A toy car carries its lithium cell in a bay that opens downward through the chassis floor. This piece closes the bay. 100,000 are needed a year.

Datum: the middle of the opening, on the floor's outer face; x along the car, z up.
- The opening is 56 mm in x and 22 in y; the floor is 1.5 thick.
- Above the floor at x ±17, along the edge at y −11, are two pockets, 5.8 wide and reaching 2.2 past that edge, where they open into the chassis. The cell's two leads, 1.3 thick, leave upward through the one at x +17 and mustn't be pinched; the other is free.
- A brass M2.5 insert sits at (0, 15), its near end 3.2 above the datum.
- The screw has a 5 mm head and a 1.8 mm waist. It is 10 long under the head: 6 of waist, then 4 of thread. A nylon washer, 5 across and 0.5 thick, must keep it with this piece when open.
- Beyond y ±15 the floor must stay free, except within 6 mm of x = 0 on the screw's side. Beyond x ±26.6 it must stay free from y ±12.65 on, where the pockets for the wishbones' arms open.
- Cell and plug weigh 20 g and lie on this piece. The cell is 52 long, with its middle at x = 0; the plug lies beside it, along the edge at y −11, and reaches x ±12.4.
- Only a tool may open it.

One screw and two hooks are enough for a 20 g cell, and leave only one fastener to undo. I mould the door in ABS as a plate 58.4 × 23.7 × 1.5 mm, which overlaps the opening on all sides.

The hooks are 5 mm wide and reach 1.4 mm over the floor's edge, with 0.15 mm of play above it. The floor's thickness and the hook's height can each be 0.05 mm off in moulding, so at worst 0.05 mm of play is left; with only 0.03 mm to begin with, a hook could be up to 0.07 mm too low to slide on. The cell's leads pass over the hook at x +17. A lead that lies on the floor's edge would be caught under the hook, so with the car on its back both must be pushed into the pocket, clear of the hook, before the door is hooked in. The plate is notched under each hook, so the mould's cavity can reach through and form the underside without a slide. Two ribs, 2.5 mm high, drop into the ends of the opening with 0.25 mm of room and set the door lengthways.

An ear at (0, 15) is thickened to 2.3 mm for the screw, with a 2.8 mm hole. On its inner side a pocket 5.2 mm across and 0.7 deep takes the washer. The washer sits round the screw's waist and the thread can't pass back through it, so the screw stays with the door.

The model, in CadQuery:

```python
"""Battery door. It swings down on two hooks. A washer in the pocket around its screw keeps the screw with the door.
The floor's outer face, the brief's z = 0, is at z = 39.5 here."""

import cadquery as cq

DRAFT = 1
WALL = 1.5
FLOOR_Z = 39.5
CELL_BAY = (28, 11)
DOOR_SCREW = (0, 15)
DOOR_PAD = 2.3
HOOK_X = 17
HOOK_W = 5
CAPTIVE_D = 2.5
RETAINER = (5, 0.5)


def block(x, y, length, width, height):
    """A pad with its outline on the floor's outer face, narrowing away from it."""
    return cq.Workplane(origin=(x, y, FLOOR_Z)).rect(length, width).extrude(height, taper=DRAFT)


FLOOR_TOP, RETAINER_Z = FLOOR_Z + WALL, FLOOR_Z - RETAINER[1] - 0.2

edge = -CELL_BAY[1]
door = block(0, 0.35, 2 * (CELL_BAY[0] + 1.2), 2 * CELL_BAY[1] + 1.7, -WALL).edges("not #Z").fillet(2)
door = door.union(block(*DOOR_SCREW, 8.4, 8.4, -DOOR_PAD).edges("not #Z").fillet(3))
for i in (1, -1):
    door = door.union(block(i * (CELL_BAY[0] - 0.875), 0, 1.25, 16, 2.5))

for x in (-HOOK_X, HOOK_X):
    notch = cq.Workplane(origin=(x, edge - 0.9, FLOOR_Z - WALL)).box(HOOK_W + 0.4, 2.2, WALL, centered=(True, True, False))
    hook = (
        cq.Workplane("YZ", origin=(x, 0, 0))
        .polyline([
            (edge + 0.2, FLOOR_Z), (edge + 1.6, FLOOR_Z), (edge + 1.5, FLOOR_TOP + 1.3), (edge - 1.3, FLOOR_TOP + 1.3),
            (edge - 1.4, FLOOR_TOP + 0.3), (edge - 0.9, FLOOR_TOP + 0.15), (edge - 0.5, FLOOR_TOP + 0.15), (edge + 0.2, FLOOR_TOP + 0.25),
        ])
        .close()
        .extrude(HOOK_W / 2, both=True)
    )
    door = door.cut(notch).union(hook)

screw_hole = (
    cq.Workplane(origin=(*DOOR_SCREW, FLOOR_Z))
    .circle((CAPTIVE_D + 0.3) / 2)
    .extrude(-DOOR_PAD)
)
washer_pocket = (
    cq.Workplane(origin=(*DOOR_SCREW, FLOOR_Z))
    .circle((RETAINER[0] + 0.2) / 2)
    .extrude(RETAINER_Z - FLOOR_Z)
)

result = door.cut(screw_hole).cut(washer_pocket)
```
